Measured from the middle of a pyramid puzzle, with z outward along a turning axis, this inner half of a corner piece turns on a 2.9 mm screw shank and a 6.4 mm core arm ending at z = 13.5, under 6 N, and holds in the feet of neighbouring pieces, which run on a sphere of radius 16.35 mm and pull with up to 16 N. The other corner pieces turn past beneath it and reach up to z = 6.7. Its three sliding faces lie 6.7 mm from the middle, their normals 109.5° from z, and each takes a sprung ball in a barbed sleeve (5.3 mm across, 6.1 over barbs that catch 5.4 mm deep, 6.8 mm of depth in all) at z = 17.1, 13.2 mm off the axis. An outer shell with inside faces 19.6 mm from the middle and 0.6 mm inside corners presses on with three square pins, 2.6 mm over corners and 3.3 long, from z = 22 at 10 mm radius, midway between the sliding faces; 1.2 million a year.

I mould it in ABS with 1.5 mm walls. Track, sliding faces and bore all look toward the middle, so one mould half forms them and the other forms the inside.

The track has a radius of 16.5 mm, 0.15 mm clear of the feet, with lips rounded to 0.5 mm so that feet enter smoothly. A hollow boss reaches down to the core arm. Its bore is 3.2 mm at the top and widens inward for draft.

The ball pockets slant to the pull and would need three slides in every cavity. Windows from above and below let fixed blades form each pocket in three lengths instead, including the shoulder for the barbs. Bosses of 8.4 mm round the pockets run down to the dome without an undercut.

The pin sockets are 2.4 mm, straight for the 3 mm that grips and drafted beyond. Outside corners of 0.8 mm keep clear of the shell's, so that it seats on the flats.

CAD program (FreeCAD, mm):

```python
"""Centre body."""

import FreeCAD as App
import Part
from FreeCAD import Vector
from math import acos, cos, degrees, radians, sin, sqrt, tan

EDGE = 100
INRADIUS = EDGE / sqrt(24)
AXIS_ANGLE = degrees(acos(-1 / 3))
FACE = INRADIUS + 0.7  # the faces stand out, so that the round ridges leave the stickers room
LAYER_CUT, TIP_CUT = INRADIUS / 3, INRADIUS * 5 / 3
GAP = 0.2  # across a cut
CENTRE_SIDE, LAYER_FLOOR = LAYER_CUT - GAP / 2, LAYER_CUT + GAP / 2
CENTRE_TOP = TIP_CUT - GAP / 2
ROUND = 1.2
WALL, INNER_R, DRAFT, SHUT_OFF = 1.5, 0.6, 0.5, 3
GRIP_L = 3
RUNNING = 0.3  # play of screw, balls and feet, on the diameter
PIN_D = 2.4
SOCKET_D = 4.8
CAP_PIN_R, CAP_SOCKET_Z, CAP_SOCKET_DEPTH, LEG_R = 10, 22, 6.5, 17.7
TRACK_R, FOOT_R = 16.5, 0.5  # the sphere in which the feet run, and the round on its lip and on the feet
FOOT_Z = 11.3
ARM_D = 6.4
ARM_L = 13.5
SCREW_D = 2.9
BALL_D = 3
LAYER_ORBIT = 20.5
SINK = 0.5
POCKET_D = 5.4
BOSS_D = 8.4
CATCH = 5.4
BARB = 0.35
DETENT = dict(wire=0.25, outer=2.7, active_coils=7, free_length=7, fitted_length=5)  # 0.8 N
BARB_D = POCKET_D + 2 * BARB
BALL_PRESSED = BALL_D / 2 - GAP  # depth of a ball's middle while it rides on a face,
BALL_SEATED = BALL_PRESSED - SINK  # in its seat,
BALL_TO_SPRING = sqrt(BALL_D**2 - (DETENT["outer"] - 2 * DETENT["wire"]) ** 2) / 2
POCKET_L = BALL_SEATED + BALL_TO_SPRING + DETENT["fitted_length"]
WINDOW_FROM, WINDOW_TO = 0.9, 6  # a slanted pocket is moulded in three lengths through windows, in place of a slide
UP = Vector(0, 0, 1)
SIDES = [
    Vector(
        sin(radians(AXIS_ANGLE)) * cos(radians(a)),
        sin(radians(AXIS_ANGLE)) * sin(radians(a)),
        cos(radians(AXIS_ANGLE)),
    )
    for a in (0, 120, 240)
]
OUTSIDES = [side * -1 for side in SIDES]
DOWN = UP * -1
LAYER_POCKET = App.Placement(Vector(0, 0, 0), App.Rotation(Vector(0, 1, 0), AXIS_ANGLE)) * App.Placement(
    Vector(-LAYER_ORBIT, 0, CENTRE_SIDE), App.Rotation()
)


def beyond(origin, normal):
    """All the room on the outer side of a plane."""
    return Part.makeCylinder(4 * EDGE, 4 * EDGE, origin, normal)


def thirds(part, start=0):
    """Three copies, evenly spaced round z."""
    return [part.rotated(Vector(0, 0, 0), UP, start + a) for a in (0, 120, 240)]


def facets(*cuts, radius=0):
    """A block cut to flat faces, its edges rounded. Each cut: outward normals, and their distance from the middle."""
    block = Part.makeBox(2 * EDGE, 2 * EDGE, 2 * EDGE, Vector(-EDGE, -EDGE, -EDGE))
    for normals, distance in cuts:
        for normal in normals:
            block = block.cut(beyond(normal * (distance - radius), normal))
    if radius:
        block = Part.makeSolid(block.Solids[0].makeOffsetShape(radius, 0.0001).Shells[0])
    return block


def post(d, start, end, draft=DRAFT):
    """A drafted post along z, d across at its start; a negative draft makes it thicker toward its end."""
    length = abs(end - start)
    return Part.makeCone(
        d / 2,
        d / 2 - length * tan(radians(draft)),
        length,
        Vector(0, 0, start),
        UP if end > start else DOWN,
    )


def socket(depth):
    """Under z = 0: straight where the pin grips, and drafted beyond."""
    grip = Part.makeCylinder(PIN_D / 2, GRIP_L, Vector(0, 0, -GRIP_L))
    return grip.fuse(post(PIN_D, -GRIP_L, -depth))


def layer_pocket():
    """Takes a sleeve; it widens behind the shoulder on which the barbs catch."""
    behind = Part.makeCylinder((BARB_D + GAP) / 2, POCKET_L - CATCH, Vector(0, 0, -POCKET_L))
    pocket = Part.makeCylinder(POCKET_D / 2, CATCH, Vector(0, 0, -CATCH)).fuse(behind)
    pocket.Placement = LAYER_POCKET
    return pocket


def window(way, start, end, width):
    """Opens a length of the slanted pocket upward (way 1) or downward (way -1)."""
    lean = -way * tan(radians(SHUT_OFF))
    return facets(
        ([Vector(1, 0, lean), Vector(-1, 0, lean)], ((end - start) * SIDES[0].x + GAP) / 2),
        ([Vector(0, 1, lean), Vector(0, -1, lean)], (width + GAP) / 2),
        ([UP * way], BOSS_D),
        ([LAYER_POCKET.Rotation.multVec(Vector(1, 0, 0)) * way], 0),
    ).translated(LAYER_POCKET.multVec(Vector(0, 0, -(start + end) / 2)))


def upper_window():
    return (
        window(1, WINDOW_FROM, WINDOW_TO, BARB_D + GAP)
        .cut(beyond(LAYER_POCKET.multVec(Vector(0, 0, -CATCH)), SIDES[0]))
        .fuse(window(1, WINDOW_FROM, WINDOW_TO, POCKET_D))
        .removeSplitter()
    )


def lower_windows():
    return (
        window(-1, -POCKET_D, WINDOW_FROM, POCKET_D)
        .fuse(window(-1, WINDOW_TO, 2 * POCKET_L, BARB_D + GAP))
        .common(beyond(LAYER_POCKET.multVec(Vector(0, 0, -POCKET_L)), SIDES[0]))
    )


def hub_bore():
    """Narrowest at the top, where it runs on the screw's plain shank."""
    return post(SCREW_D + RUNNING, CAP_SOCKET_Z, ARM_L, draft=-DRAFT)


def centre_cell():
    return facets((OUTSIDES, FACE), (SIDES, CENTRE_SIDE), ([UP], CENTRE_TOP), ([DOWN], -LAYER_FLOOR), radius=ROUND)


def centre_cap_hollow(radius):
    return facets((OUTSIDES, FACE - WALL), ([UP], CENTRE_TOP - WALL), ([DOWN], 0), radius=radius)


def centre_body_hollow():
    return facets((SIDES, CENTRE_SIDE - WALL), ([UP], CENTRE_TOP), ([DOWN], -LAYER_FLOOR - WALL)).cut(
        Part.makeSphere(TRACK_R + WALL)
    )


# round a ball pocket, with its sides run down to the dome
boss_foot = BOSS_D * (1 + 2 * tan(radians(SHUT_OFF)))
boss_arc = Part.Arc(Vector(0, BOSS_D / 2, 0), Vector(-BOSS_D / 2, 0, 0), Vector(0, -BOSS_D / 2, 0)).toShape()
boss_sides = Part.makePolygon(
    [
        Vector(0, -BOSS_D / 2, 0),
        Vector(BOSS_D, -boss_foot / 2, 0),
        Vector(BOSS_D, boss_foot / 2, 0),
        Vector(0, BOSS_D / 2, 0),
    ]
)
boss = Part.Face(Part.Wire([boss_arc] + boss_sides.Edges)).extrude(Vector(0, 0, -POCKET_L - WALL))
boss.Placement = LAYER_POCKET

# flats on the three legs, one of which takes the gate
leg_corners = [Vector(2 * LEG_R * cos(radians(a)), 2 * LEG_R * sin(radians(a)), 0) for a in (0, 120, 240)]
legs = Part.Face(Part.makePolygon(leg_corners + leg_corners[:1])).extrude(UP * CENTRE_TOP)

cap_post = post(SOCKET_D, CAP_SOCKET_Z, FOOT_Z, draft=-DRAFT).translated(Vector(CAP_PIN_R, 0, 0))
cap_socket = socket(CAP_SOCKET_DEPTH).translated(Vector(CAP_PIN_R, 0, CAP_SOCKET_Z))

body = (
    centre_cell()
    .common(centre_cap_hollow(INNER_R + GAP))  # rounder than the cap's corners, so that it seats on the flats
    .common(legs)
    .cut(centre_body_hollow())
    .fuse(thirds(boss))
    .fuse(thirds(cap_post, start=60))
    .removeSplitter()
    .cut(thirds(cap_socket, start=60))
    .cut(Part.makeSphere(TRACK_R))
)
track = max((f for f in body.Faces if isinstance(f.Surface, Part.Sphere)), key=lambda f: f.Area)
lip = [e for e in track.Edges if not e.Degenerated and not e.isSeam(track)]
body = body.makeFillet(FOOT_R, lip)
body = (
    body.fuse(post(ARM_D, ARM_L, TRACK_R + WALL / 2, draft=-DRAFT))  # bears on the core's arm
    .fuse(post(ARM_D, CAP_SOCKET_Z, TRACK_R + WALL / 2, draft=-DRAFT))
    .cut(hub_bore())
)
for room in (layer_pocket(), upper_window(), lower_windows()):
    body = body.cut(thirds(room))

result = body.removeSplitter()
Part.show(result)
```
